- Joins a cart's drive wheel to the steered turntable above it.
- Datum: wheel axle (height) and steering axis (x). The wheel's middle is at x = 0, the floor 175 below.
- Turntable: flat seat 184.5 above the axle. Six 17.5 holes at x = 112 (±73 and ±108 across) and x = 137 (±73). A 10.1 hole and a 10.1 slot for locating at x = 105, ±40.
- Spindle: end face 230 across at x = 95, with a 179.8 pilot 10 long and eight M12 threads on a 205 circle.
- Reducer: 233 flange, clamped from the far side by the same screws. The motor's leads drop to it through a 104-wide slot at x = 143.
- Loads at the tyre: 28 kN up, 17 kN sideways.
- 40 a year.

Spindle and turntable must stand square to each other under load, so I make the bracket from one 60 mm plate of S355. A welded bracket would need machining after welding anyway.

The blank is flame-cut, 276 wide, with some stock left on the top edge, and milled from both faces. The top edge is then milled square to the spindle's seat. Inside, a 232 mm seat and a 180 bore locate the spindle. Outside, a 236 pocket leaves a 20 mm web, so the eight screws clamp reducer, web and spindle together. A 112 mm channel runs from the pocket to the top for the motor's leads.

The 60 mm edge is thick enough for six M16 threads, 32 deep, in two rows. Two pressed dowels locate the bracket.

Just above the bore, 28 kN × 0.12 m + 17 kN × 0.27 m = 8 kN m acts on about 89 cm³. That is 90 MPa, roughly a quarter of the yield. The round lower end stays 50 mm off the floor.

The part in CadQuery (millimetres):

```python
"""Wheel bracket. One thick plate: the spindle seats on its inner face, the reducer in the pocket, and the motor's leads come down the channel.

The origin lies on the wheel's axle, in the spindle's seat: z = 0 here is x = 95 in the brief, and z runs outward. y is the height above the axle, and x runs across."""

from math import radians, tan
import cadquery as cq

WHEEL_SEAL_BORE = 230
SEAT = 1.5  # depth to which seats are milled flat in rolled plate
PITCH = {3: 0.5, 4: 0.7, 5: 0.8, 6: 1, 8: 1.25, 10: 1.5, 12: 1.75, 16: 2, 20: 2.5, 24: 3}
CLEAR = {3: 3.4, 4: 4.5, 5: 5.5, 6: 6.6, 8: 9, 10: 11, 12: 13.5, 16: 17.5, 20: 22}
CORE = {3: 2.5, 4: 3.3, 5: 4.2, 6: 5, 8: 6.8, 10: 8.5, 12: 10.2, 16: 14, 20: 17.5, 24: 21}
WHEEL_D = 350
AXLE_Z = WHEEL_D / 2
SPINDLE_PILOT = 180
SPINDLE_PCD = 205
SPINDLE_SCREWS = 8
SPINDLE_SEAT_D = WHEEL_SEAL_BORE + 2
BRACKET_X, BRACKET_W, BRACKET_T, BRACKET_WEB, BRACKET_DROP, BRACKET_POCKET, BRACKET_CHANNEL, BRACKET_TAP = 95, 276, 60, 20, 125, 236, 112, 32
TABLE_Z = 358
BRACKET_TOP = TABLE_Z + SEAT - AXLE_Z
DOWEL_D = 10
DOWEL_L = 30
DOWEL_OUT = 10
DOWEL_GRIP = 0.03
DOWEL_SEAT, DOWEL_IN = DOWEL_D - DOWEL_GRIP, DOWEL_L - DOWEL_OUT  # the dowels are pressed into the bracket, and stand out by DOWEL_OUT

BRACKET_HOLES, BRACKET_DOWELS = [(x, side * y) for x, y in ((112, 73), (112, 108), (137, 73)) for side in (-1, 1)], [(105, -40), (105, 40)]


def drilled(places, profile):
    """Turn a hole's half profile (radius, height) about its axis, and set it at each place."""
    tool = cq.Workplane("XZ").polyline(profile).close().revolve(360, (0, 0), (0, 1)).val()
    return places.eachpoint(lambda loc: tool.moved(loc), True)


def blind_threads(places, size, depth):
    """Tapped blind holes: the thread, three pitches of core hole, and the drill's point."""
    core, bottom = CORE[size], depth + 3 * PITCH[size]
    point = core / 2 / tan(radians(59))
    return drilled(places, [(0, 0), (size / 2, 0), (size / 2, -depth), (core / 2, -depth), (core / 2, -bottom), (0, -bottom - point)])


def blind_dowel_holes(places, depth):
    """Reamed to grip the dowel, with the drill's point below."""
    point = DOWEL_SEAT / 2 / tan(radians(59))
    return drilled(places, [(0, 0), (DOWEL_SEAT / 2, 0), (DOWEL_SEAT / 2, -depth), (0, -depth - point)])


def on_top(points):
    """Places on the top face, from (x, y) in the brief."""
    return cq.Workplane("ZX", origin=(0, BRACKET_TOP, -BRACKET_X)).pushPoints(points)


outer_face = cq.Workplane("XY", origin=(0, 0, BRACKET_T - SEAT))
pocket_floor = cq.Workplane("XY", origin=(0, 0, BRACKET_WEB))

bracket = (
    cq.Workplane("XY", origin=(0, -BRACKET_DROP, -SEAT))
    .box(BRACKET_W, BRACKET_DROP + BRACKET_TOP, BRACKET_T, centered=(True, False, False))
    .edges("|Z and <Y")
    .fillet(BRACKET_DROP)
    .copyWorkplane(outer_face)
    .hole(SPINDLE_PILOT)
    # spindle seat
    .cut(cq.Workplane("XY").circle(SPINDLE_SEAT_D / 2).extrude(-SEAT))
    # reducer pocket and channel
    .cut(pocket_floor.circle(BRACKET_POCKET / 2).extrude(BRACKET_T))
    .cut(pocket_floor.center(0, BRACKET_TOP / 2).rect(BRACKET_CHANNEL, BRACKET_TOP).extrude(BRACKET_T))
    # spindle screws
    .copyWorkplane(outer_face)
    .polarArray(SPINDLE_PCD / 2, 22.5, 360, SPINDLE_SCREWS)
    .hole(CLEAR[12])
    .cut(blind_threads(on_top(BRACKET_HOLES), 16, BRACKET_TAP))
    .cut(blind_dowel_holes(on_top(BRACKET_DOWELS), DOWEL_IN + 4))
)

result = bracket
```
